In a scissor lift, this block carries a round nut, 28 mm in diameter and 32 mm long, along a 16 mm screw and pushes the foot of a link with up to 8 kN. From the point where the link's pivot crosses the screw's axis, y along the screw toward the lift's middle, the link's fork straddles the block with a 26.4 mm gap and swings within 13 mm of the pivot, on two 12 mm stub pins in bushes 14 mm outside and 4.5 mm long; a sliding shoe lies 23 mm below the axis, guide rails stand 23 mm to each side, and an end switch looks at the block's flank from 19.9 mm, 16 mm below the axis. Sixty are needed a year.

The nut is wider than the link's fork, so the two can't share one place. I put the nut in a nose outside the fork, from y = −63 to −20, and give the block a narrow tail, 26 mm wide, that enters it.

The nose is 39 mm wide. That leaves 5.5 mm of wall beside the nut, 3.5 mm to each rail and 0.4 mm to the switch. The nut drops into a 28 mm bore and pushes on the shoulder where this narrows to 17 mm: 8,000 N over 389 mm² is 21 MPa.

The screw passes through the pivot, so the 14 mm cross bore takes a short bush from each side. They end where the screw's bore begins.

I mill it from 7075 for the threads and thin walls. Four M3 threads in the nose take a keeper for the nut, an M5 set screw stops it turning, and four M4 threads underneath hold the shoe.

The part in FreeCAD (millimetres):

```python
"""Nut block. The origin is where the link's foot pins meet the screw."""

import math
import FreeCAD as App
import Part
from FreeCAD import Vector

PITCH = {2.5: 0.45, 3: 0.5, 4: 0.7, 5: 0.8, 6: 1.0, 8: 1.25, 12: 1.5, 16: 1.5, 22: 1.5}
TAP_DRILL = {3: 2.5, 4: 3.3, 5: 4.2, 6: 5.0, 8: 6.8, 12: 10.5, 16: 14.5, 22: 20.5}
SCREW_Z = 33
NUT_D, NUT_LENGTH, BLOCK_NOSE, BLOCK_TAIL, SHOE_HIGH = 28, 32, -63, 12, 10
SHOE_SCREWS = ((-13, -26), (13, -26), (-8, 7), (8, 7))
NUT_SET_Y = -47
KEEPER_SCREWS = 17.5
LINK_HALF = 19.5
BUSH_D = 14


def cos(degrees):
    return math.cos(math.radians(degrees))


def sin(degrees):
    return math.sin(math.radians(degrees))


def circle_of(radius, count, start=45, centre=(0, 0)):
    return [(centre[0] + radius * cos(start + 360 * k / count), centre[1] + radius * sin(start + 360 * k / count)) for k in range(count)]


def both_sides(points):
    """A whole outline from its right half."""
    return [*points, *[(-p[0], *p[1:]) for p in reversed(points)]]


def drill(point, way, diameter, depth, lead_in=0):
    """Tools for a hole that runs from the point the given way."""
    r = diameter / 2
    tools = [Part.makeCylinder(r, depth, point, way)]
    if lead_in:
        tools.append(Part.makeCone(r + lead_in, r, lead_in, point, way))
    return tools


def tap(point, way, size, engaged):
    """Blind tapped hole for a screw that goes in so far: the thread, the tap drill's run-on and its point."""
    thread, core = engaged + 2 * PITCH[size], TAP_DRILL[size] / 2
    depth = thread + 2 * PITCH[size]
    return [
        Part.makeCylinder(size / 2, thread, point, way),
        Part.makeCylinder(core, depth - thread, point + way * thread, way),
        Part.makeCone(core, 0, core * cos(59) / sin(59), point + way * depth, way),
    ]


low = SHOE_HIGH - SCREW_Z
corners = both_sides([(LINK_HALF, low), (LINK_HALF, 10), (10.5, 19)])
points = [Vector(x, BLOCK_NOSE, z) for x, z in corners]
nose = Part.Face(Part.makePolygon(points + [points[0]])).extrude(Vector(0, -20 - BLOCK_NOSE, 0))
tail = Part.makeBox(26, BLOCK_TAIL + 20, 13 - low, Vector(-13, -20, low))
part = nose.fuse(tail).removeSplitter()

front = Vector(0, BLOCK_NOSE, 0)
part = part.cut(drill(front, Vector(0, 1, 0), 17, BLOCK_TAIL - BLOCK_NOSE))
part = part.cut(drill(front, Vector(0, 1, 0), NUT_D, NUT_LENGTH, 0.5))
part = part.cut(drill(Vector(13, 0, 0), Vector(-1, 0, 0), BUSH_D, 26))
for x, z in circle_of(KEEPER_SCREWS, 4):
    part = part.cut(tap(Vector(x, BLOCK_NOSE, z), Vector(0, 1, 0), 3, 6))
part = part.cut(drill(Vector(0, NUT_SET_Y, 19), Vector(0, 0, -1), 5, 8))
for x, y in SHOE_SCREWS:
    part = part.cut(tap(Vector(x, y, low), Vector(0, 0, 1), 4, 7))

result = part
Part.show(result)
```
